Each of the two ports of a hand-operated vacuum valve ends in this flange, so we need 6,000 a year. All distances are from the port face.

- Front: ISO 2861 KF25. 40 mm outside, 3 mm rim, back sloping at 15°, and a recess 26.2 mm across and 2.5 mm deep for the centring ring. The ring's O-ring seals on the flat face around the recess.
- Rear: a 304L tube, 25.4 mm outside and 23 mm inside, ends square at 10.2 mm. Keep the 23 mm passage clear.
- Clamp: its bore is 31 mm. Hanging loose, it can reach back to 13.4 mm.

Room air presses the joint together with up to 126 N. Inside is air or nitrogen down to 1e-8 mbar, with a helium leak below 1e-9 mbar·l/s and bakes at 150 °C. No crevice may open into the vacuum. We are a machine shop that welds vacuum parts.

The front is fixed by the KF25 standard; the design work is in the joint to the tube. I turn the flange from 304L bar. It matches the tube, so the two can be fused without filler, and its low carbon content suits welding.

The tube enters a socket 25.5 mm across and 2.5 mm deep, which holds it in line with 0.1 mm of play. Its end meets a step at 10.2 mm, where both bores are 23 mm. The seam therefore lies on the bore, and a torch reaches it through the port. Welding there closes the socket's gap off from the vacuum.

The hub is 28 mm across. That leaves 1.25 mm of wall around the socket, close to the tube's 1.2 mm, and 1.5 mm of radial room inside the clamp. The 1 mm blend at the hub's root also stays inside the clamp's bore. The flange is 12.7 mm long. It is electropolished with the body after welding.

CAD program (build123d, mm):

```python
"""KF flange."""

from math import radians, tan
from build123d import *

KF_D, KF_RIM, KF_RECESS_D, KF_RECESS, KF_SLOPE = 40, 3, 26.2, 2.5, tan(radians(15))
KF_L, KF_HUB_D, KF_BLEND = 12.7, 28, 1
KF_SOCKET = 2.5
TUBE_D, BORE = 25.4, 23
EDGE, FIT = 0.3, 0.1  # broken edges; play of the tube in its socket
TUBE_FROM = KF_L - KF_SOCKET


def rim(part, d, z):
    """The round edges of diameter d at height z."""
    return [e for e in part.edges().filter_by(GeomType.CIRCLE) if abs(e.radius - d / 2) < 1e-4 and abs(e.arc_center.Z - z) < 1e-4]


def barrel(d, z0, z1, mode=Mode.ADD):
    """A cylinder on the z axis from z0 to z1."""
    add(Solid.make_cylinder(d / 2, z1 - z0, Plane.XY.offset(z0)), mode=mode)


root = KF_RIM + (KF_D - KF_HUB_D) / 2 * KF_SLOPE
with BuildPart() as flange:
    with BuildSketch(Plane.XZ):
        Polygon((BORE / 2, 0), (KF_D / 2, 0), (KF_D / 2, KF_RIM), (KF_HUB_D / 2, root), (KF_HUB_D / 2, KF_L), (BORE / 2, KF_L), align=None)
    revolve(axis=Axis.Z)
    barrel(KF_RECESS_D, 0, KF_RECESS, Mode.SUBTRACT)
    barrel(TUBE_D + FIT, TUBE_FROM, KF_L, Mode.SUBTRACT)
    fillet(rim(flange, KF_HUB_D, root), KF_BLEND)
    chamfer(rim(flange, KF_HUB_D, KF_L) + rim(flange, KF_D, 0), EDGE)

result = flange.part
```
